The perforated front of a cabinet door is a 1 mm sheet bowed forward, and this part closes the door's lower end and, turned over, its upper end, and holds the sheet to its curve; 1,600 are needed a year. Measured from the door's rear plane and its middle, the sheet's inner face has a radius of 1,053 mm and its crown 34 mm ahead; at 219 mm either side the part meets the flat inner walls of two stiles, which reach 14 mm forward from the rear plane, the last 2.4 mm of it taken up by a bend. The frame is 3 mm behind that plane, so nothing may project there, and the lower rail also carries an earth tab with a foot of 6.3 × 14 mm, lying lengthwise 8 mm ahead of the rear plane and 186 to 200 mm left of the middle.

A curve is cheap to cut and dear to bend, so I lay the rail flat and let the laser cut its front edge to the 1,053 mm radius. The bowed sheet is drawn against this edge and welded, and takes its shape from it.

The plate is 1.5 mm DC01, 438 mm long to fit between the stiles. It is 34 mm deep in the middle and 11 mm at the ends, so each end lies wholly on the 11.6 mm of the stile's wall that is flat, where it is welded.

The rear edge is straight and folded into a flange 18 mm high. A flat plate is stiff against the sheet's spring but weak up and down, and the flange makes up for that. It turns into the door, and its outer face lies in the door's rear plane, so the 3 mm gap to the frame stays free.

Near the left end about 12 mm of flat remains between curve and bend, enough for the earth tab's 6.3 mm foot. The part is symmetrical, so it serves top and bottom.

CAD program (build123d, mm):

```python
"""Door rail, as it lies at the door's lower end. y = 0 is the frame's front face, 3 mm behind the door's rear plane; forward is -y."""

import math
from build123d import *

DOOR_T = 1.5
DOOR_GAP = 3
MESH_X, MESH_Y, MESH_R, MESH_T = 219, -38, 1054, 1
DOOR_RAIL_H = 18
RIGHT = (1, 0, 0)
BACK = (0, 1, 0)
UP = (0, 0, 1)
CUT = Mode.SUBTRACT


def both(size):
    return (-size, size)


def rounded_path(points, radii):
    start = points[0]
    for corner, following, r in zip(points[1:], points[2:], radii):
        before, after = (corner - start).normalized(), (following - corner).normalized()
        setback = r * math.tan(math.radians(before.get_angle(after)) / 2)
        Line(start, corner - before * setback)
        start = corner + after * setback
        TangentArc(corner - before * setback, start, tangent=before)
    Line(start, points[-1])


def folded(points, t, radii=None):
    """Section of bent sheet. The points follow one face, with the metal to their left; inside radii are t unless given."""
    near = [Vector(*point) for point in points]
    ways = [(b - a).normalized() for a, b in zip(near, near[1:])]
    lefts = [Vector(-way.Y, way.X) for way in ways]
    mitres = [lefts[0], *((a + b) / (1 + a.dot(b)) for a, b in zip(lefts, lefts[1:])), lefts[-1]]
    far = [point + mitre * t for point, mitre in zip(near, mitres)]
    outside = [a.cross(b).Z > 0 for a, b in zip(ways, ways[1:])]
    radii = radii or [t] * len(outside)
    with BuildSketch() as section:
        with BuildLine():
            rounded_path(near, [r + t * out for r, out in zip(radii, outside)])
            rounded_path(far, [r + t * (not out) for r, out in zip(radii, outside)])
            Line(near[0], far[0])
            Line(near[-1], far[-1])
        make_face()
    return section.sketch


def bowed(y, radius, half, t):
    """Plan of a bowed wall t thick, whose crown lies at y."""
    with BuildSketch() as plan:
        with Locations((0, y + radius)):
            Circle(radius)
            Circle(radius - t, mode=CUT)
        with Locations((0, y)):
            Rectangle(2 * half, radius / 2, mode=Mode.INTERSECT)
    return plan.sketch


def pad(sketch, axis, start, end, mode=Mode.ADD, draft=0):
    """With draft, in degrees, it narrows from start to end."""
    plane, way = {"x": (Plane.YZ.offset(start), RIGHT), "y": (Plane.XZ.offset(-start), BACK), "z": (Plane.XY.offset(start), UP)}[axis]
    extrude(plane * sketch, amount=abs(end - start), dir=Vector(way) * (end - start), taper=draft, mode=mode)


def block(x, y, z, mode=Mode.ADD):
    with Locations((sum(x) / 2, sum(y) / 2, sum(z) / 2)):
        Box(abs(x[1] - x[0]), abs(y[1] - y[0]), abs(z[1] - z[0]), mode=mode)


def flange(axis, face, t, side, edge, depth, run, ear=0, radius=0):
    """A flange on the side ("x-", "y+", ...) of a sheet across axis. Metal and flange lie from face in the sense of t; an ear turns outward."""
    across, out, way = side[0], int(side[1] + "1"), math.copysign(1, t)
    tip = face + way * depth - (t if ear else 0)
    path = [(edge - out * (3 * abs(t) + radius), face), (edge, face), (edge, tip), *[(edge + out * ear, tip)] * bool(ear)]
    if across > axis:
        path = [point[::-1] for point in path]
    if (out * way > 0) == (across > axis):
        path.reverse()
    pad(folded(path, abs(t), [radius or abs(t)] * (len(path) - 2)), next(a for a in "xyz" if a not in (axis, across)), *run)


with BuildPart() as rail:
    pad(bowed(MESH_Y + MESH_T, MESH_R - MESH_T, MESH_X, 50), "z", 0, DOOR_T)
    block(both(MESH_X), (-DOOR_GAP - 2 * DOOR_T, 50), (0, DOOR_T), CUT)
    flange("z", 0, DOOR_T, "y+", -DOOR_GAP, DOOR_RAIL_H, both(MESH_X))

result = rail.part
```
